At the end of a robot's forearm, a rectangular tube 110 mm wide and 70 mm high, this part holds the upright reducer that turns the gripper. Taking the reducer's mounting plane as datum, the reducer has a 90 mm pilot below it, a flange 118 mm across and 8 mm thick with eight M5 screws on a 109 mm circle above it, and a motor face 61 mm up; the tube's centre line is 13 mm up. Its 63 mm output ends 24 mm down, where an 80 mm neck joins on, and a 120 mm disc turns 68 mm down. It carries 85 kg and 160 N m at peak, needs a zero mark for the wrist, and 120 are made a year.

A round housing suits both the reducer and a tube coped onto its side. I turn it from thick S235 tube, 140 mm across and 90 mm high, so it stands 8 mm above the forearm and 12 mm below, which leaves room for the welds.

An inner web 14 mm thick has the 90 mm pilot bore and eight M5 threads. The reducer's flange lies on top of the web, so the hanging weight presses it down and does not pull on the screws. At 160 N m each screw takes 160 / (8 × 0.0545) = 370 N sideways. Above and below the web the bore is 124 mm, clear of the flange and of the turning neck.

Welding distorts the ring, so the pilot and the web's top face are finished and the threads are cut afterwards. A drilled dimple near the lower rim marks the zero.

The part in build123d (millimetres):

```python
"""Wrist hub. z = 0 is its lower rim, and the reducer's mounting plane is at z = 34."""

import math
from build123d import *

mark_d, mark_depth, drill_point = 4, 1, 0.3  # the wrist's zero mark
wrist_hub_d = 140
wrist_hub_bore = 124
wrist_hub_h = 90
wrist_sunk = 20
wrist_seat = 14
ad_pilot = 90
ad_pcd = 109
ad_out_pcd = 50
UP = (0, 0, 1)
RIGHT = (1, 0, 0)
FRONT = (0, 1, 0)
STANDING, HANGING = (Align.CENTER, Align.CENTER, Align.MIN), (Align.CENTER, Align.CENTER, Align.MAX)
ADD, CUT = Mode.ADD, Mode.SUBTRACT


def on(point, normal=UP, x_dir=None):
    """A place on a face, with z along the face's normal."""
    return Plane(point, x_dir or (FRONT if normal[0] else RIGHT), normal).location


def polar(r, degrees):
    return r * math.cos(math.radians(degrees)), r * math.sin(math.radians(degrees))


def circle_of(pcd, count, start=0):
    return [polar(pcd / 2, start + 360 * k / count) for k in range(count)]


def level(points, z, normal=UP):
    return [on((x, y, z), normal) for x, y in points]


def sink(places, d, depth):
    """Holes into the faces at these places."""
    with Locations(*places):
        Cylinder(d / 2, depth, align=HANGING, mode=CUT)


def zero_mark(place):
    """A drilled dimple."""
    sink([place], mark_d, mark_depth)
    with Locations(place * Pos(0, 0, -mark_depth)):
        Cone(0, mark_d / 2, drill_point * mark_d, align=HANGING, mode=CUT)


def rounds(*steps, mode=ADD, at=Location()):
    """Cylinders (diameter, from, to) on one axis."""
    for d, z0, z1 in steps:
        with Locations(at * Pos(0, 0, z0)):
            Cylinder(d / 2, z1 - z0, align=STANDING, mode=mode)


def lead_ins(part, *where):
    """The circular edges at these (diameter, height)."""
    return [e for e in part.edges().filter_by(GeomType.CIRCLE) if any(abs(2 * e.radius - d) < 0.01 and abs(e.arc_center.Z - z) < 0.01 for d, z in where)]


ad_holes, (ad_dowel, *ad_out_holes) = circle_of(ad_pcd, 8, 22.5), circle_of(ad_out_pcd, 8)  # the web's threads, and the holes of the reducer's output (ISO 9409-1-50-7-M6), which are not cut here
wrist_mark = on((wrist_hub_d / 2, 0, 6), RIGHT)

seat = wrist_sunk + wrist_seat
with BuildPart() as p:
    rounds((wrist_hub_d, 0, wrist_hub_h))
    rounds((wrist_hub_bore, 0, wrist_sunk), (ad_pilot, wrist_sunk, seat), (wrist_hub_bore, seat, wrist_hub_h), mode=CUT)
    chamfer(lead_ins(p, *[(d, z) for d in (wrist_hub_d, wrist_hub_bore) for z in (0, wrist_hub_h)], (ad_pilot, seat), (ad_pilot, wrist_sunk)), 1)
    sink(level(ad_holes, seat), 5, wrist_seat)
    zero_mark(wrist_mark)

result = p.part
```
